Design the block that ties a servo actuator to the frame of a spot welding gun. Datum: the rod's axis where it leaves the actuator's face, with x along the rod, z toward the frame and y across.

**Actuator:** 112 mm square, four M8 at ±44, with a guide 67.96 in diameter and 182 long that must pass through.

**Frame:** two cheeks, 60 mm apart inside, ending at z = 58. Four M10 cross them at x = 14 and 74, z = 72 and 102. Two 8 mm dowels at x = 44, z = 68 and 106 slide in the cheek at y = −30.

**Front, x = 88:** a track with M5 at y = ±16, z = 49.

**Greasing:** from the −y side at x = 42, z = −12, closed by a plate with four M5, 28 × 52 apart, centred at z = −20.

The rod pushes with 5 kN at most. 400 a year.

The push acts 87 mm from the middle of the frame bolts, so they must hold 5,000 × 0.087 = 435 N m. A tongue 60 mm thick fills the gap between the cheeks and is clamped on both faces. Where it leaves the block it is 88 × 60 mm and sees 290 N m, or about 4 MPa. Alignment of the rod is what matters, and a solid block gives it.

So it is milled from 6061-T6. A casting would save chips, but at 400 a year it would still need nearly all of these faces and holes cut.

The body is 112 wide and 115.5 high, which leaves 21 mm or more beside the bore. Only the first 20 mm fit the guide, at 68. Beyond that the bore opens to 70, so the long guide locates in one short place and cannot jam. The tongue grips the dowels, and they slide into the cheek. The block's shoulders beside the tongue stand at z = 57.5, which leaves 0.5 mm to the cheeks' ends. With no gap, a tenth too much there would keep the dowels out of their holes. A 16 mm port on the −y side reaches the bore for the grease gun.

The model, in FreeCAD:

```python
"""Actuator mount. Its axes run as in the brief, whose datum is here at x = 648, y = 0, z = -188."""

import FreeCAD as App
import Part
from FreeCAD import Vector

PITCH = {3: 0.5, 4: 0.7, 5: 0.8, 6: 1, 8: 1.25, 10: 1.5, 12: 1.75, 16: 2, 20: 2.5}
CLEARANCE = {3: 3.4, 4: 4.5, 5: 5.5, 6: 6.6, 8: 9, 10: 11, 12: 13.5, 16: 17.5, 20: 22}


class Screws:
    """A set of like screws. Their heads bear on seat, whose normal points to the heads; grip is what they clamp."""

    def __init__(self, seat, spots, d, grip, length):
        self.seat = seat
        self.spots = spots
        self.d = d
        self.grip = grip
        self.length = length

    @property
    def floor(self):
        return self.length + 3 * PITCH[self.d]

    def points(self, z=0):
        return [self.seat.multVec(Vector(x, y, z)) for x, y in self.spots]

    def planes(self):
        return [App.Placement(point, self.seat.Rotation) for point in self.points()]


def grid(xs, ys):
    return [(x, y) for x in xs for y in ys]


def plane_at(origin, x_dir, z_dir):
    return App.Placement(origin, App.Rotation(x_dir, z_dir.cross(x_dir), z_dir, "ZXY"))


def near(y, x=0, z=0):
    return plane_at(Vector(x, y, z), Vector(1, 0, 0), Vector(0, -1, 0))


def far(y, x=0, z=0):
    return plane_at(Vector(x, y, z), Vector(1, 0, 0), Vector(0, 1, 0))


def front(x, y=0, z=0):
    return plane_at(Vector(x, y, z), Vector(0, 1, 0), Vector(1, 0, 0))


def rear(x, y=0, z=0):
    return plane_at(Vector(x, y, z), Vector(0, -1, 0), Vector(-1, 0, 0))


LEAD_IN = 0.5
PRESS = 0.03  # off the diameter of a hole that grips its dowel
DOWEL = (8, 20)  # ISO 2338: pressed into one piece, a sliding fit in the other
GUN_HALF = 50
GUN_CHEEK_T = 20
GUN_Z = -188  # the electrodes' axis
ACTUATOR_X = 648
GUIDE_D = 68
GUIDE_END = 830
ACTUATOR_SCREWS = Screws(rear(ACTUATOR_X - 14, 0, GUN_Z), grid((-44, 44), (-44, 44)), 8, 14, 30)
ACTUATOR_MOUNT_X, ACTUATOR_MOUNT_W, ACTUATOR_MOUNT_Z, TONGUE_END = (ACTUATOR_X, 736), 112, (-246, -130.5), -72  # the shoulders stay 0.5 off the cheeks' ends, so that the dowels alone locate the block
TONGUE_SUNK = 13
TONGUE_BOLTS = Screws(far(GUN_HALF - TONGUE_SUNK), grid((662, 722), (86, 116)), 10, 2 * GUN_HALF - GUN_CHEEK_T - TONGUE_SUNK, 80)
TONGUE_DOWELS = [near(GUN_CHEEK_T - GUN_HALF, 692, z) for z in (-82, -120)]
INSPECTION_AT, INSPECTION_SIZE = near(-ACTUATOR_MOUNT_W / 2, 690, -208), (60, 70, 4)
INSPECTION_SCREWS = Screws(INSPECTION_AT * App.Placement(Vector(0, 0, INSPECTION_SIZE[2]), App.Rotation()), grid((-14, 14), (-26, 26)), 5, INSPECTION_SIZE[2], 12)
TRACK_FOOT = 12
TRACK_SUNK = 6
TRACK_SCREWS = Screws(front(ACTUATOR_MOUNT_X[1] + TRACK_FOOT - TRACK_SUNK, 0, -139), [(-16, 0), (16, 0)], 5, TRACK_FOOT - TRACK_SUNK, 16)
GUIDE_SEAT = 20
GREASE_PORT = 16
GREASE_PORT_Z = GUN_Z - 12


def rod(plane, d, start, end):
    base = plane.multVec(Vector(0, 0, min(start, end)))
    return Part.makeCylinder(d / 2, abs(end - start), base, plane.Rotation.multVec(Vector(0, 0, 1)))


def seat(plane, d, depth, above=1):
    """A bore into the face plane, with a lead-in at its mouth."""
    base = plane.multVec(Vector(0, 0, -LEAD_IN))
    normal = plane.Rotation.multVec(Vector(0, 0, 1))
    mouth = Part.makeCone(d / 2, d / 2 + LEAD_IN + above, LEAD_IN + above, base, normal)
    return rod(plane, d, -depth, -LEAD_IN).fuse(mouth)


def block(x, y, z):
    return Part.makeBox(x[1] - x[0], y[1] - y[0], z[1] - z[0], Vector(x[0], y[0], z[0]))


def span(size, middle=0):
    return middle - size / 2, middle + size / 2


def clearance(screws):
    return [rod(plane, CLEARANCE[screws.d], 1, -screws.grip - 1) for plane in screws.planes()]


def tapped(screws):
    return [rod(plane, screws.d, 1 - screws.grip, -screws.floor) for plane in screws.planes()]


def dowel_grips(planes):
    """The tight holes, behind each plane."""
    return [rod(plane, DOWEL[0] - PRESS, -DOWEL[1] / 2 - 2, 2) for plane in planes]


mount = block(ACTUATOR_MOUNT_X, span(ACTUATOR_MOUNT_W), ACTUATOR_MOUNT_Z)
tongue = block(ACTUATOR_MOUNT_X, span(2 * (GUN_HALF - GUN_CHEEK_T)), (ACTUATOR_MOUNT_Z[1], TONGUE_END))
mount = mount.fuse(tongue).removeSplitter()

mount = mount.cut(seat(rear(ACTUATOR_X, 0, GUN_Z), GUIDE_D, GUIDE_SEAT))
mount = mount.cut(rod(front(0, 0, GUN_Z), GUIDE_D + 2, ACTUATOR_X + GUIDE_SEAT, GUIDE_END))

holes = tapped(ACTUATOR_SCREWS) + tapped(TRACK_SCREWS) + clearance(TONGUE_BOLTS) + dowel_grips(TONGUE_DOWELS) + tapped(INSPECTION_SCREWS)
holes.append(rod(near(0, INSPECTION_AT.Base.x, GREASE_PORT_Z), GREASE_PORT, 0, ACTUATOR_MOUNT_W))
mount = mount.cut(holes)

result = mount.removeSplitter()
Part.show(result)
```
